- This case carries the output bearings and the fixed ring gear of a planetary reducer.
- Datum: the joint face toward the motor; distances run toward the output.
- Joint at 0: 78 mm square, four M5 screws on a 90 mm circle, reaching 11.8 mm in. An O-ring 67 x 1.5, in a groove of the motor-side case, seals on this face.
- Ring gear, steel, 66 mm outside, seated from 0 to 7; two 3 x 12 dowels at 31.3 mm radius, at 30 and 210 degrees, set its angle.
- Carrier disc, 45 mm, turning at 0 to 7.
- Two tapered bearing cups, 42 mm outside, with back faces at 23 and 24.75 and a 1.75 mm circlip between them.
- Shaft seal 47 x 7 at 42.5 to 49.5.
- Face for the mounting plate at 30.5: pilot 70 h7 x 3, four M6 screws on a 90 mm circle, reaching 14.5 mm in.
- Loads: 2,200 N on the front bearing, 1,270 N on the rear, 465 N along the shaft, 10 N m on the ring.
- Runs to about 70 °C; IP65; 20,000 a year.

Steel rings in a warm aluminium case work loose unless the fit allows for it. From 20 to 70 °C a 42 mm bore outgrows its cup by about 9 x 10⁻⁶ x 42 x 50 = 0.019 mm, so the bore is made 0.06 mm under size. The ring's seat is 0.1 mm under for the same reason, and so that its grip holds the 10 N m. Its mouth is 0.1 mm over size for 2 mm, so the dowels can align the ring before the fit grips.

The case is die-cast A380. A nose beyond the pilot holds the seal and the outer end of the front bearing, which can so stand closer to the load. A groove between the cups takes the circlip that both bear on.

M5 and M6 share one line at each corner: the M6 thread runs 18 mm in from the output face and the M5 takes the remaining 12.5 mm.

Pockets between bearing wall and outer wall save metal. Four 5 mm ribs cross them, and two of these carry the dowels.

CAD program (build123d, mm):

```python
"""Output housing; z = 0 is the joint face, and z runs toward the output.

RING_AT, SEAM and OUTPUT_FACE count from the reducer's motor face, 59 mm before the joint."""

import functools
import math
from build123d import *

TIGHT_BORE = 0.06  # S7: an aluminium bore's undersize round a bearing's cup
SLIP = 0.02  # a spigot's or shaft's play in its H7 bore
RING_SHRINK = 0.1
LEAD = 0.5  # lead-in chamfers
BREAK = 0.3  # lead-in chamfers of small pieces
CAST_DRAFT = 1.0
CAST_FILLET = 0.6
OUTPUT_BEARING = (20, 42, 15)
OUTPUT_BORE_CLIP = (42, 44.5, 1.75)
CLIP_PLAY = 0.1
OUTPUT_SEAL = (20, 47, 7)
PILOT_H = 3
RING_D = 66
RING_AT = 45
RING_W = 21
DOWEL = (3, 12)
DOWEL_R = 31.3
DOWEL_ANGLE = 30
DOWEL_DEPTH = 5.5
RING_LEAD = (0.1, 2)  # play and depth of the seat's mouth: the dowels clock the ring 1.5 before its fit grips
CASE_SQUARE, CASE_R, CASE_PCD = 78, 5, 90
SEAM = 59
CORNER_POCKET = [(35.6, 15, 1.5), (35.6, 26, 1.5), (26.5, 26, 1.5)]
OUTPUT_FACE, OUTPUT_PILOT_D, OUTPUT_THREAD = 89.5, 70, 18
HOUSING_L = OUTPUT_FACE - SEAM
RING_SEAT = RING_AT + RING_W - SEAM
NOSE_D, HOUSING_END, CARRIER_ROOM = 56, 49.5, (46, 9)
HOUSING_POCKET, HOUSING_RIB, HOUSING_POCKET_END, CORNER_POCKET_END = (50, 64.6), 5, 29.5, 27
OUTPUT_BEARING_AT = 8
CUP_SEAT = OUTPUT_BEARING_AT + OUTPUT_BEARING[2]
OUTPUT_SEAL_AT = HOUSING_END - OUTPUT_SEAL[2]


def polar(radius, angle):
    return radius * math.cos(math.radians(angle)), radius * math.sin(math.radians(angle))


def quarter_turns(corners, turns=range(4)):
    """The corners again after each of these quarter turns about the axis."""
    return [(*((x, y), (-y, x), (-x, -y), (y, -x))[k], *rest) for k in turns for x, y, *rest in corners]


def outline(corners):
    """A face through corners (x, y, radius)."""
    points = [Vector(*c[:2]) for c in corners]
    arcs = []
    for before, here, after, corner in zip(points[-1:] + points, points, points[1:] + points[:1], corners):
        radius = corner[2] if len(corner) > 2 else 0
        back, on = (before - here).normalized(), (after - here).normalized()
        half = math.radians(back.get_angle(on)) / 2
        run = radius / math.tan(half)
        crown = here + (back + on).normalized() * (radius / math.sin(half) - radius) if radius else None
        arcs.append((here + back * run, crown, here + on * run))
    edges = []
    for (start, crown, end), following in zip(arcs, arcs[1:] + arcs[:1]):
        if crown is not None:
            edges.append(Edge.make_three_point_arc(start, crown, end))
        edges.append(Edge.make_line(end, following[0]))
    face = Face(Wire(edges))
    return face if face.normal_at().Z > 0 else Face(Wire([e.reversed() for e in edges[::-1]]))


def chamfered(profile):
    """A turned profile (diameter, z, chamfer) as points (diameter, z); its two ends lie on faces."""
    points = []
    for k, (d, z, *chamfer) in enumerate(profile):
        if not chamfer:
            points.append((d, z))
            continue
        for d2, z2, *_ in (profile[k - 1], profile[(k + 1) % len(profile)]):
            share = chamfer[0] / math.hypot((d2 - d) / 2, z2 - z)
            points.append((d + (d2 - d) * share, z + (z2 - z) * share))
    return points


def half_section(profile):
    """The face that a closed turned profile encloses, ready to revolve about z."""
    return Face(Wire.make_polygon([(d / 2, 0, z) for d, z in chamfered(profile)]))


def annulus(inner, outer, start, end):
    return half_section([(inner, start), (outer, start), (outer, end), (inner, end)])


def cored(face, depth, taper):
    """A cast pocket from a face up (or down, if depth is negative), with a rounded floor."""
    with BuildPart(mode=Mode.PRIVATE) as core:
        extrude(face, abs(depth), dir=(0, 0, depth), taper=taper)
        fillet(core.edges().group_by(Axis.Z)[-1 if depth > 0 else 0], CAST_FILLET)
    return core.part


def level(z, face):
    return face.moved(Location((0, 0, z)))


def rectangle(width, height, radius, x=0, y=0):
    return outline([(x + i * width / 2, y + j * height / 2, radius) for i, j in ((1, -1), (1, 1), (-1, 1), (-1, -1))])


CASE_SCREWS = quarter_turns([polar(CASE_PCD / 2, 45)])
DOWELS = quarter_turns([polar(DOWEL_R, DOWEL_ANGLE)], (0, 2))
CORNER_POCKETS = [quarter_turns(side, [k]) for side in (CORNER_POCKET, [(y, x, r) for x, y, r in CORNER_POCKET]) for k in range(4)]
HOUSING_CLIP_GROOVE = (OUTPUT_BORE_CLIP[1], CUP_SEAT - CLIP_PLAY / 2, OUTPUT_BORE_CLIP[2] + CLIP_PLAY)
CUP_SEAT_D, RING_SEAT_D = OUTPUT_BEARING[1] - TIGHT_BORE, RING_D - RING_SHRINK
HOUSING_BORE = [(CASE_SQUARE, 0), (RING_D + RING_LEAD[0], 0, BREAK), (RING_D + RING_LEAD[0], RING_LEAD[1]),
                (RING_SEAT_D, RING_LEAD[1] + BREAK), (RING_SEAT_D, RING_SEAT), (CARRIER_ROOM[0], RING_SEAT, LEAD), CARRIER_ROOM,
                (CUP_SEAT_D, CARRIER_ROOM[1], LEAD)]
SEAL_BORE = [(NOSE_D, HOUSING_END), (OUTPUT_SEAL[1], HOUSING_END, LEAD), (OUTPUT_SEAL[1], OUTPUT_SEAL_AT),
             (CUP_SEAT_D, OUTPUT_SEAL_AT, LEAD)]


@functools.cache
def output_housing_body():
    """The square case, pilot and nose with the cast pockets, before the bores and holes."""
    pilot, top = OUTPUT_PILOT_D - SLIP, HOUSING_L + PILOT_H
    with BuildPart() as housing:
        extrude(level(HOUSING_L, rectangle(CASE_SQUARE, CASE_SQUARE, CASE_R)), HOUSING_L, dir=(0, 0, -1), taper=CAST_DRAFT)
        revolve(half_section([(0, HOUSING_L), (pilot, HOUSING_L), (pilot, top, LEAD), (NOSE_D, top, 1),
                              (NOSE_D - 2, HOUSING_END, LEAD), (0, HOUSING_END)]), Axis.Z)
        with BuildSketch(Plane.XY.offset(RING_SEAT - 1), mode=Mode.PRIVATE) as pockets:
            Circle(HOUSING_POCKET[1] / 2)
            Circle(HOUSING_POCKET[0] / 2, mode=Mode.SUBTRACT)
            for turn in (0, 90):
                Rectangle(CASE_SQUARE, HOUSING_RIB, rotation=DOWEL_ANGLE + turn, mode=Mode.SUBTRACT)
            fillet(pockets.vertices(), 1.5)
        for faces, end in ((pockets.sketch.faces(), HOUSING_POCKET_END), (map(outline, CORNER_POCKETS), CORNER_POCKET_END)):
            for pocket in faces:
                add(cored(pocket, end - pocket.center().Z, 1.5 * CAST_DRAFT), mode=Mode.SUBTRACT)
    return housing.part


d, start, width = HOUSING_CLIP_GROOVE
with BuildPart() as housing:
    add(output_housing_body())
    revolve(half_section([(0, 0), *HOUSING_BORE, *SEAL_BORE[::-1], (0, HOUSING_END)]), Axis.Z, mode=Mode.SUBTRACT)
    revolve(annulus(0, d, start, start + width), Axis.Z, mode=Mode.SUBTRACT)
    with Locations(*[(x, y, HOUSING_L) for x, y in CASE_SCREWS]):
        CounterBoreHole(5 / 2, 6 / 2, OUTPUT_THREAD)  # M5 from the seam, M6 from the output face
    with Locations(*[(x, y, RING_SEAT) for x, y in DOWELS]):
        Hole(DOWEL[0] / 2, DOWEL_DEPTH)

result = housing.part
```
